Inside a robot's elbow, three gear wheels turn on one axis at different speeds. The middle one drives the tube shaft that bends the wrist. Distances count backward from a shoulder on that shaft.

- Shaft: 32 mm in diameter, shoulder 34 mm; a circlip's face at 21 mm. A key 5 mm wide and 16 mm long, from 2 to 18 mm, stands 2 mm proud.
- Mating pinion: 36 teeth, module 2, 20°, lying from 6 to 22 mm, its axis 110 mm away.
- The wheel in front has six screw heads, 8.5 mm across, on a 60 mm circle. They reach back to 3 mm.
- Torque 8 N m rated, 23 N m peak; up to 1,460 rpm, in grease.
- Yearly need: 400.

The neighbour's screw heads shape this wheel. The toothed disc, with 74 teeth, is 14 mm wide and lies from 7 to 21 mm, 4 mm behind the heads. To reach the shaft's shoulder, a hub goes on forward inside their circle. At 46 mm across it passes them with 2.7 mm to spare.

Shoulder and circlip then hold the wheel over its full 21 mm length, and the pinion overlaps its teeth by 1 mm at each side.

Peak torque loads the key with 23 / 0.016 = 1,440 N on 11 × 2 mm of flat flank, 65 MPa. The hub still has 4.7 mm of wall over the keyway.

The disc stays solid, which keeps the turning simple. It is 16MnCr5, turned, hobbed, carburised and ground in the bore. The teeth are cut 0.1 mm thin, so that the quench doesn't make the mesh bind.

The part in build123d (millimetres):

```python
"""J5 wheel, which bends the wrist. Here z counts forward: the shaft's shoulder lies at z = 158, and the circlip's face at z = 137."""

import math
from typing import NamedTuple
from build123d import *

def polar(r, angle):
    return r * math.cos(math.radians(angle)), r * math.sin(math.radians(angle))


class Gear(NamedTuple):
    module: float
    teeth: int
    z0: float
    z1: float
    angle: float = 20

    @property
    def r(self):
        return self.module * self.teeth / 2

    @property
    def tip(self):
        return self.r + self.module

    @property
    def root(self):
        return self.r - 1.25 * self.module

    @property
    def minor(self):
        """The bore of a hub, where the gear is a spline; this wheel doesn't use it."""
        return self.r - self.module

    @property
    def backlash(self):
        """Taken off each tooth."""
        return max(0.05 * self.module, 0.04)


class Key(NamedTuple):
    """DIN 6885 key: its seat is 'shaft' deep in the shaft and 'hub' deep in the hub."""
    width: float
    height: float
    length: float
    shaft: float
    hub: float


KEY = Key(5, 5, 16, 3, 2.3)
J5_WHEEL = Gear(2, 74, 137, 151)
J5_HUB_END = 158


def outline(points):
    """A sketch through (u, v) points; a third number rounds that corner."""
    turn = sum(a[0] * b[1] - b[0] * a[1] for a, b in zip(points, points[1:] + points[:1]))
    with BuildSketch() as sketch:
        Polygon(*[p[:2] for p in points[::1 if turn > 0 else -1]], align=None)
        for p in points:
            if len(p) > 2:
                fillet(sketch.vertices().sort_by_distance((p[0], p[1], 0))[0], p[2])
    return sketch.sketch


def block(x0, x1, y0, y1, r=0):
    return outline([(x, y, r) if r else (x, y) for x, y in ((x0, y0), (x1, y0), (x1, y1), (x0, y1))])


def prism(sketch, z0, z1, edge=0, draft=0, root=0):
    """The sketch drawn out from z0 to z1, narrowing by 'draft'; 'edge' rounds the rim at z1, and 'root' that at z0."""
    with BuildPart() as part:
        extrude(sketch, abs(z1 - z0), dir=(0, 0, 1), taper=draft)
        for r, rim in ((edge, -1), (root, 0)):
            if r:
                fillet(part.edges().group_by(Axis.Z)[rim], r)
        if z1 < z0:
            mirror(about=Plane.XY, mode=Mode.REPLACE)
    return part.part.moved(Pos(0, 0, z0))


def turned(profile):
    """A (radius, z) profile revolved about z."""
    with BuildPart() as part:
        revolve(Plane.XZ * outline(profile), Axis.Z)
    return part.part


def cut(*shapes):
    add(list(shapes), mode=Mode.SUBTRACT)


def keyway(key, r, z0, z1):
    return prism(block(0, r + key.hub, -key.width / 2, key.width / 2), z0, z1)


def half_tooth(r, pitch_r, gear, thinner):
    """Half the angle that an involute tooth takes at radius r."""
    involute, angle = lambda a: math.tan(a) - a, math.radians(gear.angle)
    return (math.pi * gear.module / 2 - thinner) / (2 * pitch_r) + involute(angle) - involute(math.acos(min(pitch_r * math.cos(angle) / r, 1)))


def tooth_gaps(gear):
    """All that the hob takes from a blank; a tooth stands on +x."""
    root, over = gear.root, gear.tip + 0.15 * gear.module
    low = max(root + 0.01, gear.r * math.cos(math.radians(gear.angle)))
    side = [(r, 180 / gear.teeth - math.degrees(half_tooth(r, gear.r, gear, gear.backlash))) for r in (root, low, (low + over) / 2, over)]
    with BuildSketch() as gap:
        with BuildLine():
            for hand in (1, -1):
                flank = [polar(r, hand * a) for r, a in side]
                if low - root > 0.1:
                    Line(*flank[:2])
                ThreePointArc(flank[low - root > 0.1], *flank[2:])
            for r, a in (side[0], side[-1]):
                Line(polar(r, a), polar(r, -a))
        make_face()
    shape = prism(gap.sketch, gear.z0 - 0.01, gear.z1 + 0.01)
    return [Rot(0, 0, (k + 0.5) * 360 / gear.teeth) * shape for k in range(gear.teeth)]


def wheel_blank(gear, r, hub, end):
    """'end' is that of the hub, on either side of the teeth."""
    z0, z1 = min(gear.z0, end), max(gear.z1, end)
    return [(r + 0.3, z0), *[(hub, z0), (hub, gear.z0)] * (z0 < gear.z0), (gear.tip, gear.z0), (gear.tip, gear.z1), *[(hub, gear.z1), (hub, z1)] * (z1 > gear.z1), (r + 0.3, z1), (r, z1 - 0.3), (r, z0 + 0.3)]


def wheel(gear, r, hub, end, key=None):
    with BuildPart() as part:
        add(turned(wheel_blank(gear, r, hub, end)))
        cut(*tooth_gaps(gear))
        if key:
            cut(keyway(key, r, gear.z0, end))
    return part.part


J5_WHEEL_HUB = (16, 23, J5_HUB_END)

result = wheel(J5_WHEEL, *J5_WHEEL_HUB, KEY)
```
